- Closes the drive end of a small servo motor, bolts it to the machine and carries the fixed shaft bearing.
- Datum: mounting face; distances run rearward. Angles anticlockwise from the right, seen from the rear.
- Machine: recess for a 40 j6 pilot, 2.5 high; four M5 screws on a 63 mm circle at 45°. The face must seat flat.
- Housing: 55 mm square, front face at 5.5, bore 47; M3 threads at R27, 30° and every 90°. Joint sealed by a 44 x 1.5 O-ring.
- Bearing 12 x 28 x 8, front face at 7.5, held both ways without float.
- Shaft seal 12 x 25 x 5, front face at 0.3. Between seal and bearing a ring 18.1 mm across turns with the shaft.
- Coil insulation starts at 21.5.
- Load at the bearing: 308 N radial, 140 N axial. Torque 2.8 Nm.
- IP65, 125 °C, 3,000 a year.

Pilot, seal bore, bearing seat and spigot must share one axis, while the rest is only plate and hub. So I die-cast it in A380 and turn those faces.

The bearing sits in a 28.02 mm seat, to be bonded. A shoulder with a 23 mm bore takes the forward load and clears the turning ring. A groove for a 28 mm retaining ring takes the rearward load. The hub ends at 19 mm, 2.5 mm short of the coil insulation.

Solid metal between hub and spigot would be a thick lump in the casting. A cored ring takes it out down to 3 mm behind the mounting face, and six ribs 2.4 mm wide tie hub and rim together.

The spigot's groove is 1.2 mm deep, which squeezes the O-ring by a fifth. Counterbores 3.2 mm deep sink the M3 heads, 3 mm high, below the mounting face.

The part in build123d (millimetres):

```python
"""Front flange. Origin: the middle of the mounting face."""

import math
from build123d import *

FRAME = 55
CORNER_R = 4
HOUSING_AT = 5.5
DRAFT, CORE_DRAFT = 1.5, 3  # die castings, outside and inside
LEAD_IN = 0.5
EDGE = 0.3  # a broken edge
SLIDE_FIT = 0.02  # the play of spigots and sliding seats
CLEARANCE = {2: 2.2, 2.5: 2.7, 3: 3.4}
BODY_SCREW = 3
COUNTERBORE_D = 5.8
PILOT_D, PILOT_HEIGHT = 40, 2.5
BOLT_CIRCLE, MOUNT_HOLE_D = 63, 5.5
FLANGE_SCREW_R, FLANGE_SCREW_ANGLE, FLANGE_SCREW_AT = 27, 30, 3.2
SEAL_D, SEAL_WIDTH, SEAL_AT = 25, 5, 0.3  # DIN 3760 shaft seal 12 x 25 x 5, just behind the shaft's shoulder, which lies level with the mounting face and seats a coupling
FLANGE_NECK_D = 23  # abutment of the bearing's outer ring
HUB_D, HUB_END_AT = 33.4, 19
POCKET_D, POCKET_AT, POCKET_R = 41.6, 3, 0.8  # cored ring between hub and spigot
RIBS, RIB_WIDTH, RIB_END_AT = 6, 2.4, 9
FRONT_BORE_D = 47
SPIGOT_LENGTH = 5
GLAND_DEPTH = 1.2
GLAND_WIDTH = 2
GLAND_FROM = 1.5
FRONT_BEARING, FRONT_BEARING_AT = (12, 28, 8, 17.1), 7.5
FRONT_BEARING_END = FRONT_BEARING_AT + FRONT_BEARING[2]
FRONT_SEAT_D = FRONT_BEARING[1] + SLIDE_FIT
BORE_RING_D, BORE_RING_GROOVE, BORE_RING_THICK = 29.4, 1.3, 1.2  # DIN 472 28 x 1.2
BORE_GROOVE_END = FRONT_BEARING_END + BORE_RING_THICK


def tan(degrees):
    return math.tan(math.radians(degrees))


def polar(radius, degrees):
    return radius * math.cos(math.radians(degrees)), radius * math.sin(math.radians(degrees))


def ring_of(count, radius, first=0):
    return [polar(radius, first + 360 * k / count) for k in range(count)]


def corners(x, y):
    return [(x, y), (-x, y), (-x, -y), (x, -y)]


MOUNT_HOLES = ring_of(4, BOLT_CIRCLE / 2, 45)
FLANGE_SCREWS = ring_of(4, FLANGE_SCREW_R, FLANGE_SCREW_ANGLE)


def outline(points, plane=Plane.XY):
    """A closed figure through (x, y) corners; a third number rounds that corner."""
    with BuildSketch(plane) as figure:
        Polygon(*[point[:2] for point in points], align=None)
        for x, y, radius in (point for point in points if len(point) == 3):
            fillet(figure.vertices().sort_by_distance((x, y, 0))[0], radius)
    return figure.sketch


def half_section(points):
    """The section of a turned shape, through (radius, z) corners."""
    return outline(points, Plane.XZ)


def flange_outline():
    return outline([(x, y, CORNER_R) for x, y in corners(FRAME / 2, FRAME / 2)])


def frame_plate(figure, widest_at, thickness):
    """A die-cast plate that narrows with its draft; the sign of the thickness gives its side."""
    with BuildPart() as plate:
        with BuildSketch(Plane.XY.offset(widest_at)):
            add(figure)
        extrude(amount=thickness, taper=DRAFT)
    return plate.part


def spigot(bore, face, way):
    """(radius, z) from the face that bears on the housing, over the O-ring's groove, to the spigot's end."""
    r, gland = (bore - SLIDE_FIT) / 2, bore / 2 - GLAND_DEPTH
    steps = [(r, 0), (r, GLAND_FROM), (gland, GLAND_FROM), (gland, GLAND_FROM + GLAND_WIDTH), (r, GLAND_FROM + GLAND_WIDTH),
             (r, SPIGOT_LENGTH - LEAD_IN), (r - LEAD_IN, SPIGOT_LENGTH)]
    return [(radius, face + way * z) for radius, z in steps]


def flange_pocket():
    """The cored room round the flange's bearing hub, less its ribs."""
    top, spigot_end = HUB_END_AT + 2, HOUSING_AT + SPIGOT_LENGTH
    hub = lambda z: HUB_D / 2 + (HUB_END_AT - z) * tan(CORE_DRAFT)
    rim = lambda z: POCKET_D / 2 + (z - spigot_end) * tan(CORE_DRAFT)
    with BuildPart() as pocket:
        revolve(half_section([(hub(POCKET_AT), POCKET_AT), (rim(POCKET_AT), POCKET_AT), (rim(top), top), (hub(top), top)]), Axis.Z)
        with BuildSketch(Plane.XY.offset(POCKET_AT)):
            with PolarLocations((HUB_D + POCKET_D) / 4, RIBS):
                Rectangle(POCKET_D - HUB_D, RIB_WIDTH)
        extrude(amount=RIB_END_AT - POCKET_AT, taper=CORE_DRAFT, mode=Mode.SUBTRACT)
        roots = pocket.edges().filter_by_position(Axis.Z, POCKET_AT, RIB_END_AT - 1)
        rib_ends = pocket.edges().filter_by(GeomType.CIRCLE).filter_by_position(Axis.Z, RIB_END_AT - 1, RIB_END_AT + 1)
        fillet(roots + rib_ends, POCKET_R)
    return pocket.part


pilot, seal, neck, seat = PILOT_D / 2, SEAL_D / 2, FLANGE_NECK_D / 2, FRONT_SEAT_D / 2
spigot_end, groove, groove_end = HOUSING_AT + SPIGOT_LENGTH, BORE_GROOVE_END - BORE_RING_GROOVE, BORE_GROOVE_END
with BuildPart() as flange:
    add(frame_plate(flange_outline(), HOUSING_AT, -HOUSING_AT))
    chamfer(flange.edges().group_by(Axis.Z)[0], EDGE)
    revolve(half_section([(0, -PILOT_HEIGHT), (pilot - EDGE, -PILOT_HEIGHT), (pilot, EDGE - PILOT_HEIGHT), (pilot, HOUSING_AT), *spigot(FRONT_BORE_D, HOUSING_AT, 1),
                          (pilot, spigot_end), (pilot, HUB_END_AT), (0, HUB_END_AT)]), Axis.Z)
    add(flange_pocket(), mode=Mode.SUBTRACT)
    revolve(half_section([(0, -PILOT_HEIGHT), (seal + EDGE, -PILOT_HEIGHT), (seal, EDGE - PILOT_HEIGHT), (seal, SEAL_AT + SEAL_WIDTH), (neck, SEAL_AT + SEAL_WIDTH),
                          (neck, FRONT_BEARING_AT), (seat, FRONT_BEARING_AT), (seat, groove), (BORE_RING_D / 2, groove),
                          (BORE_RING_D / 2, groove_end), (seat, groove_end), (seat, HUB_END_AT - LEAD_IN), (seat + LEAD_IN, HUB_END_AT), (0, HUB_END_AT)]),
            Axis.Z, mode=Mode.SUBTRACT)
    with Locations(*[Pos(x, y) * Rot(180, 0, 0) for x, y in MOUNT_HOLES]):
        CounterSinkHole(MOUNT_HOLE_D / 2, MOUNT_HOLE_D / 2 + EDGE, HOUSING_AT, 90)
    with Locations(*[Pos(x, y) * Rot(180, 0, 0) for x, y in FLANGE_SCREWS]):
        CounterBoreHole(CLEARANCE[BODY_SCREW] / 2, COUNTERBORE_D / 2, FLANGE_SCREW_AT, HOUSING_AT)

result = flange.part
```
